A robot's mopping cloth has a looped back and must hold to a plastic carrier, yet peel off for washing.

- Datum: robot's centre; x forward, y left.
- The carrier's underside ends at radius 166, |y| = 143 and x = −69.5. Beyond |y| = 107 it runs on to x = −60.
- Its middle stands 0.5 mm proud, within radius 143.5, |y| = 120.5 and x = −92. The cloth must lie flat over middle and edge.
- The carrier's rim is hollow and open below. Its pockets, about 5,000 mm² in all, lie from 2 to 15.6 mm inside the edge at the rear and sides, and fill the wings but for 2 mm walls.
- Water passes through 4 mm holes at x = −78.5, y = ±18 and ±54.
- A moulding mark, 3.8 mm wide and 0.5 mm proud, lies at the rear edge on y = 0.
- Drag on the floor is about 8 N, in any direction. Always damp.
- 60,000 a year.

A cloth that is dragged both ways lifts wherever its edge is free, so the hooks should hold it all round. I cut one closed frame from self-adhesive hook fabric, 0.5 mm thick, which comes level with the carrier's middle.

The frame is 21.5 mm wide at front and rear and runs out under both wings. It stays 0.5 mm inside the carrier's edge, so that no corner is caught and peeled. At the wings this takes some care: inner flanks at |y| = 107 would be flush with the carrier's, and a 2 mm radius where they meet the front edge, as at the frame's other outer corners, would overhang the carrier by nearly 0.4 mm. So the flanks lie at |y| = 107.5 and that radius is 0.5 mm, which keeps the full 0.5 mm round the carrier's corner too. Its area is about 13,000 mm², so 8 N of drag is only 0.6 kPa of shear on the hooks. The adhesive has about 8,000 mm² beside the carrier's pockets, which makes 1 kPa. Its weak spot is the outer edge over the pockets, where it sticks to only 1.5 mm of wall: whether it stays down there when the cloth is peeled off is still to be tried.

Four 6 mm holes leave 1 mm round each water hole, which allows for laying the tape by hand. An 8 mm round notch at the rear clears the moulding mark.

One piece instead of several strips means one placing step and no joints in the leading edge. A steel-rule die cuts outline, opening and holes in one stroke.

The part in CadQuery (millimetres):

```python
"""Hook tape. Holds the cloth all round: along its leading edge, under both wings and at the rear, where a notch clears the carrier's gate."""

import cadquery as cq

R = 167.5
OUTLET_X = -78.5
OUTLETS_Y = (-54, -18, 18, 54)
CARRIER_R = 166
CARRIER_Y = 143
CARRIER_X = (-69.5, -60)
WING_Y = 107
TAPE_W = 22
TAPE_T = 0.5
MARGIN = 0.5  # how far the tape stays inside the carrier's edge


def carrier_outline(by=0):
    half, flank = CARRIER_Y - by, WING_Y + by
    inner, outer = [x - by for x in CARRIER_X]
    fronts = (
        cq.Workplane("XY")
        .polyline([
            (-R, -half), (outer, -half), (outer, -flank), (inner, -flank),
            (inner, flank), (outer, flank), (outer, half), (-R, half),
        ])
        .close()
        .extrude(TAPE_T)
    )
    return cq.Workplane("XY").circle(CARRIER_R - by).extrude(TAPE_T).intersect(fronts)


def carrier_bed(by, front):
    half = CARRIER_Y - by
    block = cq.Workplane("XY").moveTo(-R, -half).rect(front + R, 2 * half, centered=False).extrude(TAPE_T)
    return cq.Workplane("XY").circle(CARRIER_R - by).extrude(TAPE_T).intersect(block)


def tape_outline():
    """In the two inner corners beside the wings, a radius larger than the margin would come too near the carrier's edge."""
    inner = lambda e: abs(e.Center().x - (CARRIER_X[0] - MARGIN)) < 0.01
    return (
        carrier_outline(MARGIN)
        .edges("|Z").filter(lambda e: not inner(e)).fillet(2)
        .edges("|Z").filter(inner).fillet(MARGIN)
    )


DRIP_HOLES = [(OUTLET_X, y) for y in OUTLETS_Y]

bed = carrier_bed(TAPE_W, CARRIER_X[0] - TAPE_W).edges("|Z").fillet(1)
drip_holes = cq.Workplane("XY").pushPoints(DRIP_HOLES).circle(6 / 2).extrude(TAPE_T)
notch = cq.Workplane("XY").moveTo(-CARRIER_R, 0).circle(8 / 2).extrude(TAPE_T)

result = tape_outline().cut(bed).cut(drip_holes).cut(notch)
```
